- Joins both cut ends of a toothed belt to a moving carriage in a 3D printer.
- Datum: the line midway between the belt's two runs, and the carriage's flat seat.
- Belt: GT2, 6 wide, 2 pitch, back 0.63 thick. The held run lies 5.16 to one side, its near edge 1 from the seat, teeth toward the datum line. The other run passes freely, 5.16 to the other side.
- Carriage: two pilots for 2.9 thread-forming screws, 43 apart, 11.5 from the datum line on the held run's side. Its seat covers the held run, but on the carriage with the tube it leaves the middle 22 open.
- On one of the three carriages, a 4 mm tube passes between the runs, square to the seat, at mid length.
- Pull: up to 39 N.
- Ends are moved a tooth at a time to take up slack; the belt's idler, with 2 of travel, then sets the tension.
- 9,000 a year.

Teeth hold a belt better than friction, so both ends lie in one toothed slot, 48 long. It has 23 grooves at the belt's pitch, 11 for each end. At 39 N that is 3.5 N a tooth.

The slot is 0.76 wide at its floor, just enough for the belt's 0.63 back, so the teeth can't climb out of their grooves. It is open toward the carriage, whose seat keeps the belt in. With the screws out, an end can be lifted and moved on by a tooth.

Two lugs, joined to the body by short ribs, take the screws. At mid length a thin eye with a 4.3 hole leads the tube between the runs; it lies beyond the belt's far edge and is small enough to clear the free run.

I choose glass-filled nylon for stiff, creep-resistant teeth. Slot, holes and eye all open one way, so a plain two-plate mould forms it.

The model, in CadQuery:

```python
"""Belt clamp. Both ends of a belt lie in its toothed slot, which the carriage shuts. On the carriage with the tube, its eye leads the tube between the belt's runs.
The belt runs along X. y = 0 is midway between its runs, with the held run at -y; the carriage's seat is at z = 9."""

import math
import cadquery as cq

DRAFT = 1
FINE_DRAFT = 0.6
CORED_CLEAR = 3.5  # clears a 2.9 screw; at the wide end of a core pin
EAR_D = 7.6
BELT_PITCH = 2
BELT_W = 6
BELT_T = 0.63
PULLEY_D = 9.68
JAW = 0.76  # takes the back only, so the teeth stay in their grooves
BELT_CLAMP_L, BELT_CLAMP_H, BELT_CLAMP_PITCH, BELT_CLAMP_Y, BELT_LUG_D, BELT_LIFT = 48, 9, 43, -11.5, 7, 1  # 11 teeth of each end
BELT_R = (PULLEY_D + BELT_T) / 2
TUBE_D = 4


def pair(pitch, y=0):
    return [(-pitch / 2, y), (pitch / 2, y)]


def rib(x0, x1, y0, y1, z0, z1, draft=FINE_DRAFT):
    """A rectangular rib, wall or pocket with draft, rooted at z0."""
    root = cq.Plane(((x0 + x1) / 2, (y0 + y1) / 2, z0), (1, 0, 0), (0, 0, z1 - z0))
    return cq.Workplane(root).rect(x1 - x0, y1 - y0).extrude(abs(z1 - z0), taper=draft)


def boss(x, y, d, z0, z1, draft=DRAFT):
    """A round boss with draft, rooted at z0."""
    height = abs(z1 - z0)
    cone = cq.Solid.makeCone(
        d / 2, d / 2 - lean(height, draft), height, cq.Vector(x, y, z0), cq.Vector(0, 0, z1 - z0)
    )
    return cq.Workplane(obj=cone)


def belt_teeth(x0, x1):
    """The middles of the grooves that take a GT2 belt's teeth."""
    count = int((x1 - x0) / BELT_PITCH) - 1
    return [(x0 + x1) / 2 + (k - (count - 1) / 2) * BELT_PITCH for k in range(count)]


def lean(length, draft=FINE_DRAFT):
    return abs(length) * math.tan(math.radians(draft))


end, lugs = BELT_CLAMP_L / 2, pair(BELT_CLAMP_PITCH, BELT_CLAMP_Y)
floor = BELT_CLAMP_H - BELT_LIFT - BELT_W - 0.3
mouth = JAW / 2 + lean(BELT_CLAMP_H - floor)

clamp = rib(-end, end, -BELT_R - 2.5, -BELT_R + 2.9, 0, BELT_CLAMP_H)
for x, y in lugs:
    clamp = clamp.union(boss(x, y, BELT_LUG_D, 0, BELT_CLAMP_H))
    clamp = clamp.union(rib(x - 1.8, x + 1.8, y, -BELT_R - 1.5, 0, BELT_CLAMP_H))
clamp = clamp.union(boss(0, 0, EAR_D, 0, floor))

clamp = clamp.cut(rib(-end - 1, end + 1, -BELT_R - mouth, -BELT_R + mouth, BELT_CLAMP_H, floor))
for x in belt_teeth(-end, end):
    clamp = clamp.cut(rib(x - 0.6, x + 0.6, -BELT_R, -BELT_R + 1.2, BELT_CLAMP_H, floor))
for x, y in lugs:
    clamp = clamp.cut(boss(x, y, CORED_CLEAR, BELT_CLAMP_H, 0, FINE_DRAFT))
clamp = clamp.cut(cq.Workplane("XY").circle((TUBE_D + 0.3) / 2).extrude(floor))

result = clamp
```
